- Cross-member on the hull floor of a tracked robot, under its 42 kg battery. The same piece serves at the front, middle and rear.
- Datum: the beam's middle. The hull walls stand at ±229 mm.
- Below lies a flat 4 mm steel floor, which must stay unpierced.
- Two battery rails, 24 mm wide, lie across it at ±130. An M6 screw in each reaches 10 mm below the rail.
- At the rear, a strap 40 mm wide has its feet on the beam, out to ±198. Its M8 screws at ±187 reach 10 mm down.
- At the front, two steel lugs, 26 mm wide and 12 mm thick, stand on it at ±187, with their rear faces 5 mm ahead of its middle. In a kerb strike they pull forward with an estimated 3.2 kN together, 37 mm above the beam.
- Inside a closed, dry hull.
- 360 a year.

The screws set the thickness. They need 10 mm of thread and may not touch the floor, so the beam is 12 mm thick and leaves 2 mm under each tip.

It is laser-cut from S235 plate, which welds readily to floor and lugs, and tapped M6 at ±130 and M8 at ±187. All three beams have all four holes. The M8 pair is used only at the rear, but one piece is simpler to stock than two. At the front each spare M8 hole opens 1 mm behind a lug, in the path of its rear weld. That weld stops at the hole, which leaves 9 mm on each side. A lug's 1.6 kN × 37 mm = 59 Nm lifts its rear edge with 4.9 kN over its 12 mm, and 18 mm of weld with a 3 mm throat carries that at 91 MPa, which S235 bears.

The width of 40 mm gives the strap's feet full support. It also gives the front beam a base against tipping: the pull acts 37 + 12 = 49 mm above the floor, and 3.2 kN × 49 mm = 157 Nm, which over 40 mm is about 3.9 kN along the edge weld. The length is 434 mm, 12 mm short of each wall. The threads are masked when the welded hull is powder-coated.

The model, in build123d:

```python
"""Floor beam."""

from build123d import *

SIDES = (1, -1)  # left, right
HULL_HALF = 235
SIDE_T = 6
HULL_INNER = HULL_HALF - SIDE_T
BEAM_W, BEAM_T = 40, 12  # width, thickness
STRAP_BOLT_X = 187
RAIL_X = 130
UP, DOWN = (Align.CENTER, Align.CENTER, Align.MIN), (Align.CENTER, Align.CENTER, Align.MAX)
CUT = Mode.SUBTRACT


def located(places):
    return Locations(*(p if isinstance(p, Location) else Pos(*p) for p in places))


def holes(places, d, depth):
    """Holes down from each place."""
    with located(places):
        Cylinder(d / 2, depth, align=DOWN, mode=CUT)


def pierced(points, d, t):
    """Holes through a plate that lies from z = 0 to t."""
    holes([(*p, t) for p in points], d, t)


with BuildPart() as beam:
    Box(2 * HULL_INNER - 24, BEAM_W, BEAM_T, align=UP)
    pierced([(s * STRAP_BOLT_X, 0) for s in SIDES], 8, BEAM_T)
    pierced([(s * RAIL_X, 0) for s in SIDES], 6, BEAM_T)

result = beam.part
```
